A payload of up to 8 kg hangs under a drone on a plate that slides forward into place; this part must then spring out behind the plate's rear edge and stop it from sliding back, against 80 N. Measured upward from the drone's underside, its housing has a 14 mm bore to 4 mm, then a 17 mm bore to 8 mm, where a flat cover closes it. A spring 8 mm across, of 0.7 mm wire, 14 mm long when free and 1.33 N/mm, pushes down from that cover and may press with 10 N at most. The part stands 3 mm proud at rest, and a bare thumb must press it flush, outdoors and in rain; we need 200 a year.

The thumb and the plate's edge both act on the same end, so I make it a plain round button, 13.9 mm across in the 14 mm bore. A flange 16.9 mm across and 0.8 mm thick lands on the housing's step and leaves 3 mm showing. Pressed flush, the flange has risen 3 mm, and 0.2 mm further it meets the cover, so the travel is limited both ways. That 0.2 mm is for tolerances: with a 1 mm flange, button and housing would both be 8 mm high, and a button 0.1 mm too long would stay 0.1 mm proud and could catch the plate. At 7.8 mm, the button still comes flush if it is 0.1 mm too long and the housing 0.1 mm too low.

To press with no more than 10 N the spring needs 6.5 mm of length, but only 4 mm of housing lies above the step. I therefore sink it into the button, in a hole 8.5 mm across and 6.5 mm deep, which leaves a 1.3 mm end wall. The spring is then 9.7 mm long at rest and gives 5.7 N, rising to 9.7 N when pressed flush and 10 N at the stop, which is easy for a thumb.

80 N across the button's hollow section of 95 mm² is under 1 MPa of shear. Stainless steel 303 is chosen for rain and clean turning. The tip has a 0.5 mm chamfer, and the piece is tumbled and passivated.

The model, in FreeCAD:

```python
"""Lock pin, at rest, with its tip down. z = 0 lies 1.5 mm above the drone's underside."""

import FreeCAD as App
import Part
from FreeCAD import Vector

PLATE = 1.5
BAY_Y = 60
FRAME_T = 6
PAYLOAD = (52, 2 * BAY_Y - FRAME_T, 6.5)
LOCK_D, LOCK_FLANGE, LOCK_STROKE, LOCK_PLAY = 14, (17, 0.8), 3, 0.1      # a thumb button
LOCK_SPARE = 0.2                              # between flange and cover when pressed flush, for tolerances
LOCK_SPRING_ROOM = (8.5, 6.5)


def turned(points):
    """Revolves an outline of (radius, height) about z."""
    outline = Part.makePolygon([Vector(r, 0, z) for r, z in [*points, points[0]]])
    return Part.Face(outline).revolve(Vector(0, 0, 0), Vector(0, 0, 1), 360)


LOCK_SEAT = PAYLOAD[2] - LOCK_STROKE - LOCK_SPARE - LOCK_FLANGE[1]
LOCK_TOP, LOCK_TIP = LOCK_SEAT + LOCK_FLANGE[1], -PLATE - LOCK_STROKE
LOCK_R, LOCK_FLANGE_R = (LOCK_D - LOCK_PLAY) / 2, (LOCK_FLANGE[0] - LOCK_PLAY) / 2
LOCK_OUTSIDE = [(LOCK_R - 0.5, LOCK_TIP), (LOCK_R, LOCK_TIP + 0.5), (LOCK_R, LOCK_SEAT), (LOCK_FLANGE_R, LOCK_SEAT), (LOCK_FLANGE_R, LOCK_TOP)]

pin = turned([(0, LOCK_TIP), *LOCK_OUTSIDE, (0, LOCK_TOP)])
d, depth = LOCK_SPRING_ROOM
pin = pin.cut(Part.makeCylinder(d / 2, depth, Vector(0, 0, LOCK_TOP - depth)))

result = pin
Part.show(result)
```
